This part closes the shaft end of a flameproof servo motor and carries the motor on a press. Datum: mounting face z = 0, plus toward the press; x and y from the shaft's axis.

- Press: 110 mm locating hole; four M10 screws on a 165 circle at 45°, entering from behind.
- Bearing: 62 outside, from z = -22 to -38, up to 1.8 kN radial.
- Shaft seal: 47 outside, 7 wide, front at z = -5.5.
- Shaft's circlip: on the bearing's front, z = -22 to -20.5; it goes on from the press side before the seal and needs a 42 hole.
- Motor body: starts at z = -24; 138 square with cut corners, faces 90 wide; bore 125, 19 deep.
- Tie screws from the body: M8 at (±38, -62) and (±62, -38); M6 at the same places with +y.
- Bearing retainer: presses on the bearing with a 62 spigot, chamfered 0.5, whose joint with this part's bore is a flame path too and needs 12.5 of metal; its flange starts at z = -52.5 and must not touch this part; four M5 on a 73 circle at 45°.
- 15 bar inside; body joint with 12.5 of metal past its O-ring.
- M5 earth point on the +y edge, x = -40.
- 1,200 a year.

The seats for press, bearing, seal and body must all run true to one axis, so I want them in one piece. A gravity die casting in A356, hardened to T6, gives the ribs and hub, and 1,200 a year suits a steel die. The fits and joint faces get at least 1 mm of stock.

The flange is 144 square and 12 thick. Behind it the neck follows the body's cut corners, which leaves the M10 heads free. The spigot is 18 long: its O-ring groove ends 4.8 from the shoulder and the end chamfer takes 0.6, so 12.6 of plain metal remains.

The bearing's bore runs on to the hub's end at z = -52, so the retainer's spigot is centred by the same cut as the bearing. Of the 14 past the bearing, the bore's lead-in takes 0.8 and the spigot's chamfer 0.5, so 12.7 of flame path remains; the hub must not be made shorter. Between the pilot and the seal's hub I take out a recess 14 deep and put back eight ribs, 7 high, to tie hub and flange together. The earth point gets a flat milled seat, 18 wide, for bare metal contact.

The model, in CadQuery:

```python
"""Front shield."""

import math
import cadquery as cq

FLANGE, FLANGE_T, FLANGE_CORNER, FLANGE_EDGE = 144, 12, 14, 1
BOLT_CIRCLE, BOLT_HOLE, BOLT_SPOT, BOLT_SPOT_DEPTH = 165, 11, 20, 1
PILOT_D, PILOT_H, RECESS_D, RECESS_DEPTH, RECESS_HUB_D, RECESS_HUB_Z = 110, 3.5, 100, 14, 60, -5
SHIELD_RIBS, RECESS_RIB_H = 8, 7
FRAME, FRAME_FACE, CHANNEL_R, FRAME_EDGE_R = 138, 90, 9, 1
FRONT_SHIELD_T = 24
HOUSING_Z = -FRONT_SHIELD_T
TIE_NEAR = 38
TIE_FAR = 62
LOWER_TIES = [(side * x, -y) for x, y in ((TIE_NEAR, TIE_FAR), (TIE_FAR, TIE_NEAR)) for side in (-1, 1)]
UPPER_TIES = [(x, -y) for x, y in LOWER_TIES]  # M6; the lower ones are M8
LOWER_TIE_THREAD = 17
UPPER_TIE_THREAD = 12
DRAFT, CORE_DRAFT, STOCK, CAST_R, BLEND = 1.5, 2, 1.5, 3, 1.5
FLAME_PLAY, SPIGOT_L, SPIGOT_CHAMFER, LEAD_IN = 0.08, 18, 0.6, 0.8
FRAME_SEAT_D = 125
GROOVE_DEPTH = 1.5
GROOVE_W = 2.8
GROOVE_AT = 2
FRONT_BEARING, FRONT_BEARING_Z = (30, 62, 16), -22
LIP_SEAL, LIP_SEAL_Z, CIRCLIP_ROOM_D, RING_RELIEF_D = (30, 47, 7), RECESS_HUB_Z - 0.5, 42, 54
FRONT_SPIGOT_Z = HOUSING_Z - SPIGOT_L
RETAINER_D = 84
RETAINER_CIRCLE = 73
RETAINER_SPIGOT_L = 14.5
RETAINER_GAP = 0.5
RETAINER_Z = FRONT_BEARING_Z - FRONT_BEARING[2] - RETAINER_SPIGOT_L
FRONT_HUB_Z = RETAINER_Z + RETAINER_GAP
EARTH_X, EARTH_Z, EARTH_SEAT_Y, EARTH_SEAT_W = -40, -FLANGE_T / 2, 71, 18
PITCH = {3: 0.5, 4: 0.7, 5: 0.8, 6: 1, 8: 1.25}
TAP_DRILL = {3: 2.5, 4: 3.3, 5: 4.2, 6: 5, 8: 6.8}
THREAD_DEPTH = {3: 8, 4: 8, 5: 12, 6: 16, 8: 19}


def lean(height, angle=CORE_DRAFT):
    return height * math.tan(math.radians(angle))


def polar(radius, angle):
    return radius * math.cos(math.radians(angle)), radius * math.sin(math.radians(angle))


def bolt_circle(diameter, count, start=0):
    return [polar(diameter / 2, start + 360 * k / count) for k in range(count)]


def outline(points):
    """A closed sketch; a point's third number is its corner radius."""
    corners = [p[:2] for p in points]
    sketch = cq.Sketch().polygon([*corners, corners[0]])
    for x, y, radius in (p for p in points if len(p) == 3):
        sketch.reset().vertices(cq.selectors.NearestToPointSelector((x, y, 0))).fillet(radius)
    return sketch.reset()


def section(points):
    """The solid that an outline in XZ sweeps round the Z axis."""
    return cq.Workplane("XZ").placeSketch(outline(points)).revolve(360, (0, 0, 0), (0, 1, 0))


def inside(profile):
    """All between a profile and the axis."""
    return section([(0, profile[0][1]), *profile, (0, profile[-1][1])])


def outside(profile, far=120):
    """All between a profile and the air round the piece."""
    return section([(far, profile[0][1]), *profile, (far, profile[-1][1])])


def drilled_depth(size, depth):
    return depth + 2 * PITCH[size]


def tapped_hole(size, depth=None):
    """A blind thread down from z = 0, with the tap drill's run-on and point."""
    depth, core = depth or THREAD_DEPTH[size], TAP_DRILL[size] / 2
    floor = drilled_depth(size, depth)
    return section([(0, 0), (size / 2, 0), (size / 2, -depth), (core, -depth), (core, -floor), (0, -floor - lean(core, 20))]).val()


def under(z, points):
    """Places on a face that looks toward -z."""
    return [cq.Location((x, y, z), (1, 0, 0), 180) for x, y in points]


def spigot(seat_d, z, way, length=SPIGOT_L):
    """A spigot's profile from its shoulder at z to its end, without the groove."""
    r = (seat_d - FLAME_PLAY) / 2
    return [(r, z), (r, z + way * (length - SPIGOT_CHAMFER)), (r - SPIGOT_CHAMFER, z + way * length)]


def o_ring_groove(seat_d, z, way):
    root = seat_d / 2 - GROOVE_DEPTH
    return [(root, z + way * GROOVE_AT), (root, z + way * (GROOVE_AT + GROOVE_W))]


def groove_ring(seat_d, z, way):
    return outside(o_ring_groove(seat_d, z, way), seat_d / 2)


def bore(diameter, z, way, depth):
    """A seat's profile from its mouth at z, with a lead-in."""
    r = diameter / 2
    return [(r + LEAD_IN, z), (r, z + way * LEAD_IN), (r, z + way * depth)]


def cast_ring(radius, z, end):
    """The stock for a spigot that stands on the face at z, with draft and a blended foot."""
    foot, sunk = radius + lean(abs(end - z)), z - math.copysign(1, end - z)
    return inside([(foot + 2, sunk), (foot + 2, z), (foot, z, BLEND), (radius, end)])


def frame_points(grow=0):
    """The square with four corner channels."""
    far, near = FRAME / 2 + grow, FRAME_FACE / 2 + grow
    corner = [(far, near, FRAME_EDGE_R + grow), (near, near, CHANNEL_R - grow), (near, far, FRAME_EDGE_R + grow)]
    return [(c * x - s * y, s * x + c * y, r) for c, s in ((1, 0), (0, 1), (-1, 0), (0, -1)) for x, y, r in corner]


FRONT_PILOT = [(PILOT_D / 2 - 0.5, PILOT_H), (PILOT_D / 2, PILOT_H - 0.5), (PILOT_D / 2, 0)]
FRONT_SEAL_BORE = bore(LIP_SEAL[1], RECESS_HUB_Z, -1, RECESS_HUB_Z - LIP_SEAL_Z + LIP_SEAL[2])
FRONT_BEARING_BORE = [*bore(FRONT_BEARING[1], FRONT_HUB_Z, 1, FRONT_BEARING_Z - FRONT_HUB_Z), (RING_RELIEF_D / 2, FRONT_BEARING_Z),
                      (RING_RELIEF_D / 2, FRONT_BEARING_Z + 2), (CIRCLIP_ROOM_D / 2, FRONT_BEARING_Z + 2), (CIRCLIP_ROOM_D / 2, FRONT_SEAL_BORE[-1][1] + 1)]
RETAINER_SCREWS = bolt_circle(RETAINER_CIRCLE, 4, 45)
FLANGE_HOLES = bolt_circle(BOLT_CIRCLE, 4, 45)


def is_rib_foot(edge):
    """Where a rib's flank meets the floor and walls of the recess."""
    c = edge.Center()
    return (-RECESS_DEPTH - 0.1 < c.z < RECESS_RIB_H - RECESS_DEPTH - 0.1
            and RECESS_HUB_D / 2 - 1 < math.hypot(c.x, c.y) < RECESS_D / 2 + 1
            and edge.geomType() != "CIRCLE")


def front_shield_casting():
    top, end, hub_end, web = PILOT_H + STOCK, FRONT_SPIGOT_Z - STOCK, FRONT_HUB_Z - STOCK, -RECESS_DEPTH - 6
    pilot, ring, core, seat = PILOT_D / 2 + STOCK, FRAME_SEAT_D / 2 + 1, CIRCLIP_ROOM_D / 2 - STOCK, FRONT_BEARING[1] / 2 - 1
    hub, rim, step = RETAINER_D / 2, FRAME_SEAT_D / 2 - 5.5, FRONT_BEARING_Z - STOCK
    neck_h = FRONT_SHIELD_T - FLANGE_T
    casting = (
        cq.Workplane("XY", origin=(0, 0, -FLANGE_T))
        .placeSketch(cq.Sketch().rect(FLANGE, FLANGE).vertices().fillet(FLANGE_CORNER).reset())
        .extrude(FLANGE_T - FLANGE_EDGE, taper=DRAFT)
        .faces(">Z").wires().toPending()
        .extrude(FLANGE_EDGE + STOCK, taper=45)
    )
    neck = (
        cq.Workplane("XY", origin=(0, 0, -FLANGE_T))
        .placeSketch(
            outline(frame_points(lean(neck_h, DRAFT))),
            outline(frame_points(-lean(STOCK, DRAFT))).moved(cq.Location((0, 0, -neck_h - STOCK))),
        )
        .loft(ruled=True)
    )
    reach = FRAME / 2 + 1
    casting = (
        casting.union(neck)
        .edges(cq.selectors.BoxSelector((-reach, -reach, -FLANGE_T - 0.1), (reach, reach, -FLANGE_T + 0.1), boundingbox=True))
        .fillet(BLEND)
        .union(cast_ring(pilot, STOCK, top))
        .union(cast_ring(ring, HOUSING_Z - STOCK, end))
        .union(inside([(rim - 1, end), (rim - 1, hub_end)]))
        .cut(inside([(RECESS_D / 2, top), (RECESS_D / 2 - lean(top + RECESS_DEPTH), -RECESS_DEPTH, CAST_R),  # the recess inside the pilot
                     (RECESS_HUB_D / 2 + lean(RECESS_DEPTH), -RECESS_DEPTH, CAST_R), (RECESS_HUB_D / 2, RECESS_HUB_Z, 1),
                     (core + lean(FLANGE_T), RECESS_HUB_Z), (core, -FLANGE_T), (core + lean(FLANGE_T), step),
                     (seat - lean(step - hub_end), step, 1), (seat, hub_end)]))
        .cut(section([(hub, hub_end), (hub + lean(web - hub_end), web, CAST_R), (rim - lean(web - end), web, CAST_R),  # round the bearing's hub
                      (rim, end), (rim, hub_end)]))
    )
    ribs = (  # ribs in the recess
        cq.Workplane("XY", origin=(0, 0, -RECESS_DEPTH - 1))
        .polarArray((RECESS_D + RECESS_HUB_D) / 4, 0, 360, SHIELD_RIBS)
        .rect((RECESS_D - RECESS_HUB_D) / 2 + 4, 4)
        .extrude(RECESS_RIB_H + 1, taper=3)
    )
    return casting.union(ribs).edges().filter(is_rib_foot).fillet(BLEND)


hub = [(RETAINER_D / 2 + 5, FRONT_SPIGOT_Z), (RETAINER_D / 2 + 5, FRONT_HUB_Z), (0, FRONT_HUB_Z), (0, FRONT_HUB_Z - 10)]
shield = (
    front_shield_casting()
    .cut(outside([(0, 10), (0, PILOT_H), *FRONT_PILOT]))
    .cut(outside([*spigot(FRAME_SEAT_D, HOUSING_Z, -1), *hub]))
    .cut(groove_ring(FRAME_SEAT_D, HOUSING_Z, -1))
    .cut(inside(FRONT_SEAL_BORE))
    .cut(inside(FRONT_BEARING_BORE))
)
shield = (
    shield.copyWorkplane(cq.Workplane(cq.Plane((0, 0, -FLANGE_T), (1, 0, 0), (0, 0, -1))))
    .pushPoints(FLANGE_HOLES)
    .cboreHole(BOLT_HOLE, BOLT_SPOT, BOLT_SPOT_DEPTH, FLANGE_T + 1)
)
for z, points, size, depth in ((HOUSING_Z, LOWER_TIES, 8, LOWER_TIE_THREAD), (HOUSING_Z, UPPER_TIES, 6, UPPER_TIE_THREAD), (FRONT_HUB_Z, RETAINER_SCREWS, 5, None)):
    for place in under(z, points):
        shield = shield.cut(tapped_hole(size, depth).moved(place))

# bare seat of the earth terminal
shield = shield.cut(cq.Workplane("XY", origin=(EARTH_X, EARTH_SEAT_Y + 1, EARTH_Z)).box(EARTH_SEAT_W, 2, FLANGE_T + 2))
shield = shield.cut(tapped_hole(5).moved(cq.Location((EARTH_X, EARTH_SEAT_Y, EARTH_Z), (1, 0, 0), -90)))

result = shield
```
